In a crawler's folding leg, a slider sits between two links that are fixed on one pin. The links stand much further apart than the slider's lug is wide, and without a filler it could wander sideways and let the track lean.

What is needed, on each side of the lug:
- Fill the gap from the lug's side, 1.8 mm from the middle plane, to the link's face at 4.5 mm. Leave about 0.1 mm, so that the joint never binds.
- Turn freely on the pin's journal, 2.47 mm in diameter.
- Clear a body plate that lies 2.2 mm from the pin's axis.
- Take a side load of about 1 N, greased, in dry pipes.
- Yearly need: 120.

The gap is 2.7 mm, so a plain ring 2.6 mm long leaves the 0.1 mm asked for. Thickening the links along their whole length cannot fill it, as the leg's short links, 2.5 mm thick, run in that same space at the next pin; a loose ring puts metal only at this pin.

The bore is 2.6 mm. That is 0.13 mm over the journal, enough to turn freely, and the ring needs no accurate fit because it only fills a width. The outside is 3.6 mm, which leaves a 0.5 mm wall and clears the body plate by 0.4 mm. At 1 N the pressure on its face is negligible.

It is stainless 303, which turns cleanly and does not rust. Facing, drilling and parting off finish it in one set-up on the lathe. Both ends are alike, so it cannot go in the wrong way round.

The model, in OpenSCAD:

```openscad
// Pin spacer. Z runs along the pin; z = 0 is one end of the ring, not the slider's middle plane.

$fn = 96;

SHORT_T = 2.5;
LINK_GAP = 0.1;
SPACER_D = 3.6;
SPACER_BORE = 2.6;
SPACER_L = SHORT_T + LINK_GAP;
eps = 0.01;

difference() {
    cylinder(d = SPACER_D, h = SPACER_L);
    translate([0, 0, -eps])
        cylinder(d = SPACER_BORE, h = SPACER_L + 2 * eps);
}
```
